Inside each wing of a drone, a thin outer spar overlaps a larger sleeve, and two ribs tie them together. Design the inboard one.

Take the sleeve's axis as datum, x forward and z up. The sleeve is 13.2 mm in diameter. The spar is a 6 mm tube at x = -29.8, z = -1. It slants 6.5 degrees in plan to the sleeve, which crosses the rib squarely. Between them, centred near x = -15.5, two 3.5 mm power leads and a thin signal lead must pass through. The wing's skins leave room from z = -10.5 to 12.

In a 4 g pull-out the spar's end presses down on the rib with 36 N, and the sleeve must hold it. The joint is permanent and stays dry. The rib is slid over both tubes before they go into the wing. One fits either side, 600 a year.

36 N between two parallel holes is a job for a flat plate. I laser-cut it from 2 mm plywood, which takes glue on its faces and in its holes.

The plate is 57 x 21 mm with 3 mm corners. Both tubes pass through closed holes, so the 36 N itself doesn't rest on glue. Its moment does, as a round sleeve can't stop the plate from turning: 36 x 29.8 = 1070 N mm, which puts 1070 / (2π x 6.6² x 2) = 2 MPa of shear on the glue round the sleeve. Epoxy stands that if the sleeve is sanded first and the gap is filled all round. The sleeve's hole is 13.4 mm. The spar's is 6.3: the slant shifts the tube 0.23 mm through the plate's thickness, and a 6.1 mm hole would jam. Bearing pressure is 36 / (6 x 2) = 3 MPa.

The leads get an 11 mm square opening with 3 mm corners. It leaves strips 5.5 mm high above and 4.5 below, which is the weak place. Sharing 36 N with half the opening as lever, they see 36 x 5.5 / 16.8 mm³ = 12 MPa, and the moment adds a few more. Plywood stands that. The plate is flat and its holes are square to it, so the same piece fits the other wing.

The model, in FreeCAD:

```python
"""Inner spar rib, drawn flat: the brief's z runs along y, and the sleeve's axis is at x = -680, y = 4."""

import FreeCAD as App
import Part
from FreeCAD import Vector

PLAY = 0.2                                 # around the sleeve, which is glued in
FIT = 0.3                                  # in the holes and pockets of sintered and laser-cut pieces
SPAR_Z = 4
JOINERS = {"main": (-680, 12, 800), "rear": (-765, 8, 520)}         # x, tube, length
SLEEVE_PLAY, SLEEVE_WALL = 0.2, 0.5
SPAR_D, WING_SPAR = 6, ((-709, 312, 3), (-742, 603, 3))
SPAR_RIBS, SPAR_RIB_Z = {"inner": 318, "outer": 393}, (-6, 15)      # plywood ribs that tie the spar to the main sleeve
DUCT_X = -695
PLY = 2


def oblong(us, vs, radius):
    box = Part.makeBox(us[1] - us[0], vs[1] - vs[0], PLY, Vector(us[0], vs[0], 0))
    return box.makeFillet(radius, [e for e in box.Edges if e.BoundBox.ZLength > PLY / 2])


def sleeve_d(name):
    return JOINERS[name][1] + SLEEVE_PLAY + 2 * SLEEVE_WALL


name = "inner"

(x0, y0, z), (x1, y1, _) = WING_SPAR
spar, main = x0 + (x1 - x0) * (SPAR_RIBS[name] + PLY / 2 - y0) / (y1 - y0), JOINERS["main"][0]
rib = oblong((round(spar) - 11, main + 16), SPAR_RIB_Z, 3)
rib = rib.cut(Part.makeCylinder((sleeve_d("main") + PLAY) / 2, PLY, Vector(main, SPAR_Z, 0)))
rib = rib.cut(Part.makeCylinder((SPAR_D + FIT) / 2, PLY, Vector(spar, z, 0)))
if name == "inner":
    duct = DUCT_X - 0.5
    rib = rib.cut(oblong((duct - 5.5, duct + 5.5), (SPAR_Z - 5.5, SPAR_Z + 5.5), 3))        # for the controller's leads

result = rib
Part.show(result)
```
